A sprung lock pin on a glass lifter is drawn by turning a hand lever half a turn. As it turns, the lever climbs a slanted steel face and lifts the pin. Please design that lever.

Measure from the pin's axis, which the lever crosses at right angles. It passes through 8.1 mm holes in the pin's 12 mm stem and in a 19.7 mm cap around it. Cap and stem sit in a housing with a 20 mm bore and a 30 mm outside; the lever leaves it on one side only. An M5 set screw comes down the pin's axis to hold the lever. The hand end takes a bought ball knob: M6 thread 12 mm deep, flat face 11 mm from the ball's centre.

Turning takes up to 0.7 N m, and the hand should feel less than 10 N. Someone will also pull with 200 N on a jammed pin. Outdoor use; 400 a year.

The 200 N pull sets the material. I put the ball's centre 98 mm from the axis, where 0.7 N m takes 7 N. The pull then bends the lever with at most 200 N x 95 mm = 19 N m at its weakest section, a 7 mm groove: about 565 MPa. Mild steel would bend. So it is turned from 8 mm 42CrMo4 bar and hardened to 42 HRC, which also resists wear on the slanted face. It is zinc plated, then baked against hydrogen embrittlement.

The groove is 5.5 mm wide and centred on the pin's axis. The M5 screw enters it and stops the lever from sliding out. The heel ends 9 mm past the axis, inside the cap, so it can't catch the housing's bore. At the other end the 8 mm shank stops at 87 mm as a shoulder for the knob, followed by a 2 mm thread relief and the M6 thread.

CAD program (build123d, mm):

```python
"""Lock lever. It passes right through cap and pin, whose axis is at z = 0; a set screw enters its groove."""

from build123d import *

LEVER_D = 8
LEVER_R = 98
LEVER_THREAD = 6
LEVER_THREAD_LENGTH = 10
LEVER_RELIEF_D = 4.6
LEVER_RELIEF = 2
KNOB_FLAT = 11
LEVER_HEEL = 9
LEVER_GROOVE_D = 7
LEVER_GROOVE = 5.5


def barrel(d, z0, z1, mode=Mode.ADD):
    """A cylinder on the Z axis."""
    rod(d, (0, 0, z0), (0, 0, z1), mode)


def rod(d, start, end, mode=Mode.ADD):
    """A cylinder between two points."""
    way = Vector(end) - Vector(start)
    with Locations(Plane(Vector(start), z_dir=way).location):
        Cylinder(d / 2, way.length, align=(Align.CENTER, Align.CENTER, Align.MIN), mode=mode)


def lead_in(part, size, *rims):
    """Chamfers the round edges on the Z axis that are given as (diameter, z)."""
    circles = part.edges().filter_by(GeomType.CIRCLE)
    chamfer([e for e in circles for d, z in rims if abs(2 * e.radius - d) < 0.005 and (e.arc_center - Vector(0, 0, z)).length < 0.005], size)


LEVER_SHANK = LEVER_R - KNOB_FLAT

with BuildPart() as lever:
    barrel(LEVER_D, -LEVER_HEEL, -LEVER_GROOVE / 2)
    barrel(LEVER_GROOVE_D, -LEVER_GROOVE / 2, LEVER_GROOVE / 2)
    barrel(LEVER_D, LEVER_GROOVE / 2, LEVER_SHANK)
    barrel(LEVER_RELIEF_D, LEVER_SHANK, LEVER_SHANK + LEVER_RELIEF)
    barrel(LEVER_THREAD, LEVER_SHANK + LEVER_RELIEF, LEVER_SHANK + LEVER_THREAD_LENGTH)
    lead_in(lever, 0.7, (LEVER_D, -LEVER_HEEL), (LEVER_THREAD, LEVER_SHANK + LEVER_THREAD_LENGTH))

result = lever.part
```
